- Bottom structural plate of a 25 kg indoor robot; 30 a year.
- Datum: midpoint under the wheel axis, x left, y rearward, in mm.
- Lies inside a folded shell, on its 1.9 mm bottom flanges (inside bend radius 2). Shell's outer corners: (±165, 210), (±165, −107), (±114, −136.5), (±56, −152).
- Shell and rear panel screws, M4 from below: (0, −132), (±79.8, −124.9), (±129.5, −104.4), (±145, 115), (±145, 190), (±120, 190).
- Wheel wells take everything outside x = ±122 for y = ±100. Their M4 screws: (±101, ±78). Under braking, each wheel brings up to 123 N.
- Castor swings through the plate at radius 68 about (0, 170).
- Four M6 pillars at (±84, 68) and (±84, 192) carry 73 N of batteries down and up to 245 N from the castor up.
- Circuit boards, 167 × 123 about (0, −5.5), come out from below on a tray with M4 screws at (±93, −55.5) and (±93, 44.5).
- Two bumper guides, M4 from below: (45, −109), (63, −113), (−45, −109), (−27, −113).

Everything in the base meets here, and many screws come from below where a loose nut could not be held. I use 4.76 mm 6061-T6, which gives M4 nearly seven turns of thread. Fifteen holes for shell, rear panel and board tray are tapped straight into it. The wells, guides and pillars have threads of their own, so their holes are clearance.

The outline is laser-cut 4.5 mm inside the shell's outer face. That keeps its edge off the flange bends, which reach 3.9 mm in. The holes are drilled and tapped in a jig.

The castor opening has a radius of 72 mm, 4 mm more than the swing, and runs out through the rear edge. The board window is 172 × 128 mm, 2.5 mm clear all round. Between window and wheel cut-outs 36 mm of plate remains, and nearly 40 mm in front of the castor opening. These strips tie nose, wells and battery pillars together. Inside and outside corners have a 2 mm radius.

CAD program (FreeCAD, mm):

```python
"""Floor plate."""

import math
import FreeCAD as App
import Part
from FreeCAD import Vector

PLATE = 4.76
CLEAR = {3: 3.4, 4: 4.5, 5: 5.5, 6: 6.6}  # ISO 273 medium
HALF_W, NOSE_Y, REAR_Y = 165, -152, 210
MID_FACET, FACET, FACET_TURN = 112, 60, 15
LIP_SCREW = 20
FLOOR_INSET = 4.5
PANEL_FOOT = (103, 137)
X_WELL = 122
WELL_HALF = 100
WELL_SCREWS = [(101, y) for y in (-78, 78)]
CASTOR_Y = 170
CASTOR_ROOM = 72
TRAY_PILLARS = [(x, y) for x in (-84, 84) for y in (68, 192)]
GUIDE_X = 45
GUIDE_Y = -137
GUIDE_SCREWS = [(0, 28), (18, 24)]
BOARD_TRAY_Y = -5.5
BOARD_WINDOW = (172, 128)
BOARD_TRAY_SCREWS = [(x, BOARD_TRAY_Y + y) for x in (-93, 93) for y in (-50, 50)]


def facets(front, half, out=0.0):
    """Corners of the five-facet front, from right to left; out moves it outward square to each facet."""
    turn = math.radians(FACET_TURN)
    grow = out * math.tan(turn / 2)
    x0, y0 = MID_FACET / 2 + grow, front - out
    x1, y1 = x0 + (FACET + 2 * grow) * math.cos(turn), y0 + (FACET + 2 * grow) * math.sin(turn)
    left = [(x0, y0), (x1, y1), (half, y1 + (half - x1) * math.tan(2 * turn))]
    return [(-x, y) for x, y in left[::-1]] + left


def body_plan(out=0.0):
    """The body from above, anticlockwise from its right rear corner."""
    return [(-HALF_W - out, REAR_Y + out), *facets(NOSE_Y, HALF_W + out, out), (HALF_W + out, REAR_Y + out)]


def sides(plan):
    return list(zip(plan, plan[1:]))


def beside(a, b, inward=0.0, part=0.5):
    """The point so far along the side from a to b, and so far inside it."""
    run = Vector(*b) - Vector(*a)
    point = Vector(*a) + run * part + Vector(-run.y, run.x, 0).normalize() * inward
    return point.x, point.y


def disc(d, z0, z1, at=((0, 0),)):
    """A round boss or bore between two heights."""
    return [Part.makeCylinder(d / 2, abs(z1 - z0), Vector(x, y, min(z0, z1))) for x, y in at]


def both_sides(points):
    return [(side * x, y) for side in (1, -1) for x, y in points]


SHELL_PLAN = body_plan()
NOSE_SIDES = sides(SHELL_PLAN)[1:-1]
NOSE_SCREWS = [beside(a, b, LIP_SCREW) for a, b in NOSE_SIDES]
SHELL_BOTTOM_SCREWS = NOSE_SCREWS + both_sides([(HALF_W - LIP_SCREW, y) for y in (115, 190)])
PANEL_BOTTOM_SCREWS = both_sides([(sum(PANEL_FOOT) / 2, REAR_Y - LIP_SCREW)])

GUIDES = [(side * GUIDE_X, GUIDE_Y) for side in (1, -1)]
BLOCK_SCREWS = [(gx + x, gy + y) for gx, gy in GUIDES for x, y in GUIDE_SCREWS]

corners = [Vector(x, y, 0) for x, y in body_plan(-FLOOR_INSET)]
outline = Part.Face(Part.makePolygon(corners + corners[:1]))
plate = outline.extrude(Vector(0, 0, PLATE))

well_depth = HALF_W - X_WELL
rooms = [
    Part.makeBox(2 * well_depth, 2 * WELL_HALF, PLATE, Vector(x - well_depth, y - WELL_HALF, 0))
    for x, y in both_sides([(HALF_W, 0)])
]
# the castor room's seam is turned to the rear, clear of the plate
castor = Vector(0, CASTOR_Y, 0)
rooms.append(Part.makeCylinder(CASTOR_ROOM, PLATE, castor).rotated(castor, Vector(0, 0, 1), 90))
window_x, window_y = BOARD_WINDOW
rooms.append(Part.makeBox(window_x, window_y, PLATE, Vector(-window_x / 2, BOARD_TRAY_Y - window_y / 2, 0)))
plate = plate.cut(rooms).removeSplitter()

upright = [e for e in plate.Edges if e.BoundBox.ZLength > PLATE / 2]
plate = plate.makeFillet(2, upright)

holes = disc(4, 0, PLATE, SHELL_BOTTOM_SCREWS + PANEL_BOTTOM_SCREWS + BOARD_TRAY_SCREWS)
holes += disc(CLEAR[4], 0, PLATE, both_sides(WELL_SCREWS) + BLOCK_SCREWS)
holes += disc(CLEAR[6], 0, PLATE, TRAY_PILLARS)

result = plate.cut(holes)
Part.show(result)
```
